The removable end of an underwater hull, through which every cable and fitting passes. Datum: the joint face, z into the hull. Depth is 30 m, so 0.3 MPa presses from outside; a relief valve limits inside pressure to 0.03 MPa.

- The hull's flange is 152 across with a 117 bore, whose mouth has a 1.5 chamfer. An O-ring in its face seals on a 128.5 circle, in a groove from 126 to 133.
- Six M3 x 16 screws on a 145 circle, which need 6 mm in the flange.
- The cap must go on one way only: the flange has a 3.2 hole, 6 deep, 71.5 from the axis at 30 degrees.
- Twelve M10 bulkhead fittings: hexagon 18 across flats and O-ring outside, 20 mm stem and 16 mm nut inside. Seven carry locking rings of 15.5 mm, turned by fingers.
- An electronics tray hangs on two M4 screws at x = +/-14, y = -11, entering 6.2 mm.
- Fresh and sea water; two a year.

Twelve fittings have to fit inside the 117 mm bore with room for fingers. Eleven go on a 92 mm circle at 30-degree steps. That puts them 23.8 mm apart, so the hexagons clear each other and 8 mm is left between locking rings. The twelfth sits alone, 20 mm above the axis.

The disc is turned from 6061 and anodised. It is 10 mm thick, which the M3 screws also ask for. As a freely supported plate it sees 1.24 x 0.3 x (64/10)^2 = 15 MPa, and at most about three times that beside a hole, against a yield of about 275.

A 2 mm pilot of 116.85 mm leads it into the bore but doesn't centre it: its full diameter ends 1.5 mm in, just where the bore's chamfer ends. Dowel and screws hold the cap within 0.2 mm, which is enough, as the O-ring's groove has over 3 mm of flat face on either side. The pilot also thickens the middle to 12 mm, so the tray's M4 holes, drilled 9 mm deep, stay blind and can't leak. A 3 mm dowel pressed into a reamed hole lets the cap on one way only.

The part in OpenSCAD (millimetres):

```openscad
// Rear cap.

$fn = 96;

FLANGE_BORE = 117;
NECK_D = 152;
BOLT_R = 72.5;
BOLTS = 6;
EDGE = 0.5;  // chamfer on turned edges
CAP_T = 10;
CAP_PILOT_D = FLANGE_BORE - 0.15;
CAP_PILOT_L = 2;
DOWEL_D = 3;
DOWEL_R = 71.5;
DOWEL_ANGLE = 30;
DOWEL_AT = DOWEL_R * [cos(DOWEL_ANGLE), sin(DOWEL_ANGLE)];
PORT_R = 46;
PORT_HOLE = 10.2;  // M10 bulkhead fittings
TETHER_PORT = [0, 20];
PORT_ANGLES = [
    15,   // port surge
    45,   // port heave
    135,  // starboard heave
    165,  // starboard surge
    75,   // port lamp
    105,  // starboard lamp
    345,  // depth
    285,  // vent
    225,  // switch
    315,  // relief
    255,  // charge
];
PORTS = concat([TETHER_PORT], [for (a = PORT_ANGLES) PORT_R * [cos(a), sin(a)]]);
TRAY_Z = 3;  // the tray's underside, above the hull's axis; the height of its screws is measured from there
TRAY_CAP_SCREW = [14, -14];
CAP_TAP_L = 7.5;
CAP_DRILL_L = 9;
SIDES = [1, -1];  // port, starboard
eps = 0.01;

out = NECK_D / 2;
pilot = CAP_PILOT_D / 2;

// A blind hole that ends in the drill's point, entering at z = 0 toward -z.
module drilled(d, depth) {
    rotate_extrude()
        polygon([[0, 0], [d / 2, 0], [d / 2, -depth], [0, -depth - 0.3 * d]]);
}

module tapped_hole(d, pitch, tap_l, drill_l) {
    drilled(d - pitch, drill_l);
    translate([0, 0, -tap_l])
        cylinder(d = d, h = tap_l + eps);
}

module through_hole(d) {
    translate([0, 0, -CAP_T - eps])
        cylinder(d = d, h = CAP_T + CAP_PILOT_L + 2 * eps);
}

// z points into the hull
difference() {
    rotate_extrude($fn = 360)
        polygon([
            [0, -CAP_T], [out - EDGE, -CAP_T], [out, EDGE - CAP_T], [out, -EDGE], [out - EDGE, 0], [pilot, 0],
            [pilot, CAP_PILOT_L - EDGE], [pilot - EDGE, CAP_PILOT_L], [0, CAP_PILOT_L]
        ]);

    for (i = [0 : BOLTS - 1])
        rotate([0, 0, i * 360 / BOLTS])
            translate([BOLT_R, 0, 0])
                through_hole(3.4);

    for (p = PORTS)
        translate(p)
            through_hole(PORT_HOLE);

    translate(DOWEL_AT)
        through_hole(DOWEL_D - 0.02);  // reamed for a press fit

    for (s = SIDES)
        translate([s * TRAY_CAP_SCREW[0], TRAY_Z + TRAY_CAP_SCREW[1], CAP_PILOT_L])
            tapped_hole(4, 0.7, CAP_TAP_L, CAP_DRILL_L);
}
```
